This valve body joins two crossing product lines of 104 x 2 tube, which are welded to it. Datum is the valve's upright axis on the upper line; the lower line crosses squarely 131 mm below.

Two discs enter from above. The lower shuts on a cone opening from 88 to 94 mm between heights -74 and -68, the upper on one from 94 to 100 mm between -60 and -54. When open, the upper disc, 99.5 mm across, stands 34 mm higher, in the flow.

Covers with 101.9 mm spigots, 12 mm long above and 14 mm below with their seals, close both ends. They should end about level with the lines' walls. Clamps hold them on 130 mm DIN 32676 ferrules.

Valves repeat every 250 mm along the upper line and 300 mm along the lower. Product is at 6 bar and 95 C, steam at 130 C; wetted faces are 0.8 µm Ra. Yearly need: 640.

Two hollow chambers with crossed ports would waste most of a solid block, and 640 a year pay for casting tools. So the body is investment-cast in 316L, with stock left on wetted faces, which are then turned or milled and polished to reach 0.8 µm.

The chambers are balls, 140 mm inside above and 137 mm below. Round the open upper disc this leaves about 17 mm at the side, where a straight 100 mm bore would be blocked.

Every bore on the axis widens upward from the 88 mm throat to the 102 mm mouth, so the discs drop in and lift out from above.

The mouths are 63 mm above and 196 mm below the datum. That puts each cover's inner end 1 mm beyond the line's bore, without a deep pocket.

The ports reach 66 and 70 mm, which gives 6 and 10 mm of straight tube end past the ball. Their 2 mm walls match the tubes and see 0.6 x 50 / 2 = 15 MPa; the balls are 5 and 6.5 mm thick.

The model, in CadQuery:

```python
"""Body DN100."""

from math import radians, sqrt, tan
import cadquery as cq

LINE_D = 104
LINE_WALL = 2
LEAD_IN = 1
LEAD_IN_L = 2.5
throat, upper_ball, lower_ball, drop = 44, 75, 75, 131
lower_d, lower_port, foot, ferrule = LINE_D, 70, -196, 65
UPPER_PORT, PORT_BLEND, BODY_CORNER, BODY_TOP = 66, 15, 1, 63
UPPER_WALL, LOWER_WALL = 5, 6.5
OVER_ROOM = 3
OVER_BORE = 6
OVER_MOUTH = 7
OVER_WAIST = 10
OVER_NECK = 14
FERRULE_RIM, FERRULE_ANGLE = 2.85, 20  # DIN 32676 ferrule
UPPER_SEAT, LOWER_SEAT, SEAT_H = -60, -74, 6  # foot and height of the seat cones


def section(*corners, plane="XZ", origin=(0, 0, 0)):
    """A closed outline; a corner with a third number is reached by an arc of that radius."""
    outline = cq.Workplane(plane, origin=origin).moveTo(*corners[0])
    for x, y, *radius in corners[1:]:
        if radius:
            outline = outline.radiusArc((x, y), radius[0])
        else:
            outline = outline.lineTo(x, y)
    return outline.close()


def rise(ball, r):
    """Height above a ball's centre at which it is r from its axis."""
    return sqrt(ball**2 - r**2)


def ferrule_thickness(r):
    return FERRULE_RIM + (ferrule - r) * tan(radians(FERRULE_ANGLE))


def chamber(ball, port, reach, plane, origin=(0, 0, 0)):
    """A ball that flows into two opposite ports along the plane's x."""
    root = rise(ball + PORT_BLEND, port + PORT_BLEND)
    share = ball / (ball + PORT_BLEND)
    u, v = root * share, (port + PORT_BLEND) * share
    half = section((-reach, 0), (reach, 0), (reach, port), (root, port), (u, v, PORT_BLEND), (-u, v, -ball),
                   (-root, port, PORT_BLEND), (-reach, port), plane=plane, origin=origin)
    return half.revolve(360, (0, 0, 0), (1, 0, 0))


def body_outside():
    """Two chambers with their ports, on an upright with a ferrule at each end."""
    low, neck, waist = -drop, throat + OVER_NECK, throat + OVER_WAIST
    root = ferrule_thickness(neck + 1)
    upright = section((0, foot), (ferrule, foot), (ferrule, foot + FERRULE_RIM), (neck + 1, foot + root), (neck, foot + root + 1.4),
                      (neck, low - 20), (waist, low), (waist, 0), (neck, 20), (neck, BODY_TOP - root - 1.4), (neck + 1, BODY_TOP - root),
                      (ferrule, BODY_TOP - FERRULE_RIM), (ferrule, BODY_TOP), (0, BODY_TOP))
    return (
        upright.revolve(360, (0, 0, 0), (0, 1, 0))
        .union(chamber(upper_ball, LINE_D / 2, UPPER_PORT, "YX"))
        .union(chamber(lower_ball, lower_d / 2, lower_port, "XY", (0, 0, low)))
        .edges("%BSPLINE")
        .chamfer(BODY_CORNER)
    )


def seats():
    """Upward from the throat past the lower seat, the leakage room and the upper seat."""
    t = throat
    return (t, LOWER_SEAT), (t + OVER_ROOM, LOWER_SEAT + SEAT_H), (t + OVER_ROOM, UPPER_SEAT), (t + OVER_BORE, UPPER_SEAT + SEAT_H)


def body_room():
    """Both mouths, both chambers and the seats between them."""
    low = -drop
    mouth, bore, lip = throat + OVER_MOUTH, throat + OVER_BORE, throat + OVER_MOUTH + LEAD_IN
    upper, lower = upper_ball - UPPER_WALL, lower_ball - LOWER_WALL
    half = section((0, foot - 20), (lip, foot - 20), (lip, foot), (mouth, foot + LEAD_IN_L), (mouth, low - rise(lower, mouth)),
                   (throat, low + rise(lower, throat), -lower), *seats(),
                   (bore, -rise(upper, bore)), (mouth, rise(upper, mouth), -upper), (mouth, BODY_TOP - LEAD_IN_L), (lip, BODY_TOP),
                   (lip, BODY_TOP + 20), (0, BODY_TOP + 20))
    return half.revolve(360, (0, 0, 0), (0, 1, 0))


upper_bore = cq.Workplane("XZ").circle(LINE_D / 2 - LINE_WALL).extrude(2 * UPPER_PORT, both=True)
lower_bore = (
    cq.Workplane("YZ", origin=(0, 0, -drop))
    .circle(lower_d / 2 - LINE_WALL)
    .extrude(2 * lower_port, both=True)
)

result = body_outside().cut(body_room()).cut(upper_bore).cut(lower_bore)
```
